A detector with a 70 mm barrel needs its outermost support just past the end of the arm that carries it. The last place to fix to is a flat carrier face, 25 mm long along the arm and 64 mm high, with two M5 screws coming through it 15 mm above and below its middle. From that face the barrel's axis stands 91 mm off, and the support's middle must lie 32 mm further out than the screws. A separate cap closes over the barrel with two M4 screws, 39 mm above and below the axis. All 7 kg may rest here, on an arm that swings from 2.5 degrees below level to 60 degrees above it in a laboratory; two are made a year.

The weight acts 91 mm from the carrier's face and so twists the link between ring and screws: 68.7 N × 91 mm = 6.3 N m. A foot 62 mm high and 8 mm thick takes this at about 5 MPa and yields about 0.05 mm at the barrel over its 26 mm free length. At 60 degrees the pull along the arm bends it to about 8 MPa.

Ring and foot are one piece of 6061-T6, milled from the solid. A bolted joint here would add its own give. A 6.35 mm radius blends the corner between them.

The ring is 12 mm thick and widens from 62 mm at the carrier to 88 mm at the split, where the M4 threads need room: 2 mm of metal stays toward the bore; outside it is 3 mm at the split and 1.6 mm where the thread ends, 8 mm deep. It ends on the barrel's axis, so the detector can be laid in from the front. The foot has M5 threads right through.

CAD program (build123d, mm):

```python
"""End ring.

x = 0 is the ring's middle, and x runs inward along the arm, toward the screws. The carrier's face
is y = -32, with its middle at z = 0; the barrel lies toward -y.
"""

from build123d import *

BEAM = -123
CARRIER_FACE = -32
SHORT_CARRIER = 25
CARRIER_HOLES = 15
RING_T = 12
RING_BORE = 70
RING_ROOT = 31
RING_WAIST = 44
RING_SCREW_Z, RING_BLEND = 39, 6.35
END_RING_X = 32
END_FOOT_T = 8
PITCH = {3: 0.5, 4: 0.7, 5: 0.8, 6: 1, 8: 1.25, 10: 1.5}
X = Vector(1, 0, 0)
Y = Vector(0, 1, 0)
UP = (Align.CENTER, Align.CENTER, Align.MIN)
CUT = Mode.SUBTRACT


def across(x):
    """Sketch plane with y and z; an extrude runs toward +x."""
    return Plane((x, 0, 0), x_dir=Y, z_dir=X)


def block(xs, ys, zs, mode=Mode.ADD):
    with Locations((min(xs), min(ys), min(zs))):
        Box(abs(xs[1] - xs[0]), abs(ys[1] - ys[0]), abs(zs[1] - zs[0]), align=Align.MIN, mode=mode)


def pair(half, middle=0):
    return middle - half, middle + half


def outline(*points, mode=Mode.ADD):
    turn = sum(a[0] * b[1] - b[0] * a[1] for a, b in zip(points, points[1:] + points[:1]))
    Polygon(*(points if turn > 0 else points[::-1]), align=None, mode=mode)


def pin(spots, way, d, length, mode=Mode.ADD):
    with Locations(*[Plane(spot, z_dir=way) for spot in spots]):
        Cylinder(d / 2, length, align=UP, mode=mode)


def lead_in(spots, way, d, size):
    with Locations(*[Plane(spot, z_dir=way) for spot in spots]):
        Cone(d / 2 + size, d / 2, size, align=UP, mode=CUT)


def bore(spots, way, d, depth, lead=0):
    pin(spots, way, d, depth, CUT)
    if lead:
        lead_in(spots, way, d, lead)


def tapped(spots, way, m, engaged):
    """A blind thread for a screw that enters by `engaged`, with room for the tap's lead."""
    bore(spots, way, m, engaged + 1.6 * PITCH[m])
    bore(spots, way, round(m - PITCH[m] + 0.01, 1), engaged + 3.4 * PITCH[m])


foot = True

half = [(CARRIER_FACE, RING_ROOT), (CARRIER_FACE - END_FOOT_T - 7, RING_ROOT), (BEAM, RING_WAIST)]
half = half if foot else half[::2]
with BuildPart() as part:
    with BuildSketch(across(-RING_T / 2)):
        outline(*half, *[(y, -z) for y, z in half[::-1]])
    extrude(amount=RING_T)
    if foot:
        block((RING_T / 2, END_RING_X + SHORT_CARRIER / 2 - 1), (CARRIER_FACE - END_FOOT_T, CARRIER_FACE), pair(RING_ROOT))
        fillet(part.edges().sort_by_distance((RING_T / 2, CARRIER_FACE - END_FOOT_T, 0))[0], RING_BLEND)
        bore([(END_RING_X, CARRIER_FACE, z) for z in pair(CARRIER_HOLES)], -Y, 5, END_FOOT_T)
    else:
        tapped([(0, CARRIER_FACE, z) for z in pair(CARRIER_HOLES)], -Y, 5, 9.5)
    bore([(RING_T / 2, BEAM, 0)], -X, RING_BORE, RING_T)
    tapped([(0, BEAM, z) for z in pair(RING_SCREW_Z)], Y, 4, 7)

result = part.part
```
